This impeller is the first of two stages in a 40 mm fan module. Heights z are along the shaft from the rear face of the fan's frame; air comes from the +z end and flows toward z = 0. It turns anticlockwise seen from +z, at 15,800 rpm.

It goes on an outer-rotor motor: steel cup 19.4 in diameter, top at z = 25, with a 20.0 lip from z = 8 to 10.3, and a knurled brass boss 9 in diameter up to z = 26.5. It will be bonded on, and nothing may be pressed through the bearings. The fan's bore is 18.5 in radius at z = 6 and widens by 0.6° toward the inlet face at z = 28. Fixed webs end at z = 6.

With this motor the stage should give 14 l/s free and 330 Pa shut off. Air to 55 °C, V-0 if plastic, 200,000 a year. It must be possible to balance it.

At 18.1 mm radius the tips run at 30 m/s, so the blades must stay stiff and true: PBT-GF30 V0, injection moulded. The tip gap is 0.4 mm at least.

Five aerofoil blades, 17 mm long, each wrap 62° of their 72° share. Seen along the axis none covers the next, so the mould opens straight, parted along the blades, without slides. Under each blade the hub is drafted the other way for the same reason. Measured round the hub, the section is 2.1 mm at its thickest and 1 mm at the edges. The blade leans, so square to its face it is at most about 1.7 mm thick at the hub and 1.3 mm at the tip, and the nose thins to 0.6 mm at the tip. That still fills, as the melt has only 7 mm to run from the hub. The grade must be listed V-0 at a wall this thin; many are only from about 0.75 mm.

The hub is 22.6 mm across. It fits the cup only at its lip and at its top, with 0.12 mm of clearance on the diameter. The two lands centre it without a press fit, and the boss's knurl keys the epoxy.

Eight pockets in the hub's end, 2.4 mm wide and 0.6 mm deep, take balancing putty. Flow and pressure are to be tested.

The model, in FreeCAD:

```python
"""Inlet impeller."""

from math import cos, radians, sin, tan

import FreeCAD as App
import Part
from FreeCAD import Vector

DRAFT, PLAY = 0.6, 0.2
SLOPE = tan(radians(DRAFT))
FAN = 40
BORE_R = 18.5
SEAT_H = 6
CUP_D = 19.4
LIP_D = 20
LAND_L = 2.8
CUP_TOP = 25
BOSS_D = 9
HUB_R, HUB_FOOT, HUB_TOP, HUB_NOSE, HUB_DRAFT = 11.3, SEAT_H + 1.5, CUP_TOP + 1.5, 2, 1.2
PUTTY_POCKETS, PUTTY_AT, PUTTY_D, PUTTY_H = 8, 7, 2.4, 0.6
TIP_GAP, CAMBER, BOND = 0.4, 0.25, 0.12
AEROFOIL = [(0, 1), (0.05, 1.7), (0.15, 2.1), (0.35, 2.1), (0.65, 1.75), (0.9, 1.35), (1, 1)]
INLET_BLADES = (5, 17, 62)  # count, length along the axis, wrap (+ is right-handed)

ORIGIN, AXIS = Vector(0, 0, 0), Vector(0, 0, 1)


def polar(r, angle):
    return r * cos(radians(angle)), r * sin(radians(angle))


def blade_stations(blades, way):
    """(height, angle, thickness) along a blade; it lies flattest at its nose, which meets the air from +z when way is -1."""
    _, length, wrap = blades
    shares = sorted((chord if way > 0 else 1 - chord, thick) for chord, thick in AEROFOIL)
    return [(HUB_FOOT + s * length, wrap * (s + way * CAMBER * s * (1 - s)), thick) for s, thick in shares]


def loft(sections):
    return Part.makeLoft(sections, True, False, False, 8)  # solid, smooth, open, up to degree 8


def under_blade(blades, way):
    """The room that a blade shades when seen along the axis."""
    stations = blade_stations(blades, way)
    top, last, thick = stations[-1]
    sections = []
    for height, angle, _ in stations:
        clear = (thick / 2 + 0.05 + SLOPE * (top - height)) * (1 if last > 0 else -1)
        front = [Vector(*polar(r, angle), height) for r in (HUB_R - 2, FAN * 0.6)]
        back = [Vector(*polar(r, last), height) + Vector(*polar(clear, last + 90), 0)
                for r in (FAN * 0.6, HUB_R - 2)]
        sections.append(Part.makePolygon(front + back + front[:1]))
    return loft(sections)


blades = INLET_BLADES
way = -1

tip, lean = BORE_R - TIP_GAP, tan(radians(HUB_DRAFT))
lip, cup, boss, draw = (LIP_D + BOND) / 2, (CUP_D + BOND) / 2, (BOSS_D + PLAY) / 2, SLOPE * LAND_L

sections = []
for height, angle, thick in blade_stations(blades, way):
    corners = [(0, -thick / 2), (BORE_R + 1, -thick / 2), (BORE_R + 1, thick / 2), (0, thick / 2), (0, -thick / 2)]
    section = Part.makePolygon([Vector(x, y, height) for x, y in corners])
    sections.append(section.rotated(ORIGIN, AXIS, angle))

# half a turn keeps the seams of the cylinder and the cone away from the blade
swept = Part.makeCylinder(tip, HUB_TOP).rotated(ORIGIN, AXIS, 180)
reverse = Part.makeCone(HUB_R, HUB_R + lean * HUB_TOP, HUB_TOP).rotated(ORIGIN, AXIS, 180)
blade = loft(sections).common(swept)
blade = blade.fuse(under_blade(blades, way).common(reverse))  # under a blade the hub is drafted the other way
blade = blade.cut(Part.makeCylinder(HUB_R - 0.6, HUB_TOP))

profile = [(lip + draw, HUB_FOOT), (HUB_R, HUB_FOOT), (HUB_R - lean * (HUB_TOP - HUB_FOOT), HUB_TOP), (boss, HUB_TOP),
           (boss, CUP_TOP), (cup, CUP_TOP), (cup + draw, CUP_TOP - LAND_L), (lip, HUB_FOOT + LAND_L)]
outline = Part.makePolygon([Vector(r, 0, z) for r, z in profile + profile[:1]])
impeller = Part.Face(outline).revolve(ORIGIN, AXIS, 360)
top_face = max(impeller.Faces, key=lambda face: face.CenterOfMass.z)
rim = max(top_face.Edges, key=lambda edge: edge.Curve.Radius)
impeller = impeller.makeFillet(HUB_NOSE, [rim])

pockets = [  # pockets for balancing putty
    Part.makeCylinder(PUTTY_D / 2, PUTTY_H, Vector(*polar(PUTTY_AT, i * 360 / PUTTY_POCKETS), HUB_TOP - PUTTY_H))
    for i in range(PUTTY_POCKETS)
]
impeller = impeller.cut(pockets)
impeller = impeller.multiFuse([blade.rotated(ORIGIN, AXIS, i * 360 / blades[0]) for i in range(blades[0])])

result = impeller.removeSplitter()
Part.show(result)
```
